Please close the outer end of the drive-wheel hub on our warehouse robot. Behind the opening are six screw heads and a bore that should stay free of carton dust and thread.

The hub's end face is flat and 114 mm across. It has three M4 threads, 11 mm deep, on a 76 mm circle. The wheel rim round it has a 116 mm bore and has to slide off outward with this part still in place. The bumpers reach 14 mm farther out than the hub's face.

There is no load beyond a brush against a shelf leg. Quantity: 2,000 a year.

A flat disc is enough, because the hub's face is flat and nothing needs a watertight seal. At 2,000 a year a laser-cut blank needs no tool, while a moulded cap would.

The disc is 114 mm across, so the rim's 116 mm bore passes it with 1 mm all round. I use 3.4 mm aluminium 5052. An M4 countersink takes 2.5 mm of that, which leaves metal under the head and keeps the screws flush. Nothing then catches a shelf leg, and the cap stands only 3.4 mm out of the 14 mm available.

The blank is tumbled to take off its edges, then powder coated.

The model, in CadQuery:

```python
"""Hub cap."""

import cadquery as cq

T4 = 3.42
CLEAR = {3: 3.4, 4: 4.5, 5: 5.5, 6: 6.6, 8: 9, 10: 11}  # ISO 273 clearance holes
SINK = 2.24  # ISO 10642 head over its thread

CAP_SCREWS = (38, 0, 360, 3)  # radius, start, sweep, count
CAP_R = 57

result = (
    cq.Workplane("XY")
    .circle(CAP_R)
    .extrude(T4)
    .faces(">Z")
    .workplane()
    .polarArray(*CAP_SCREWS)
    .cskHole(CLEAR[4], SINK * 4, 90)
)
```
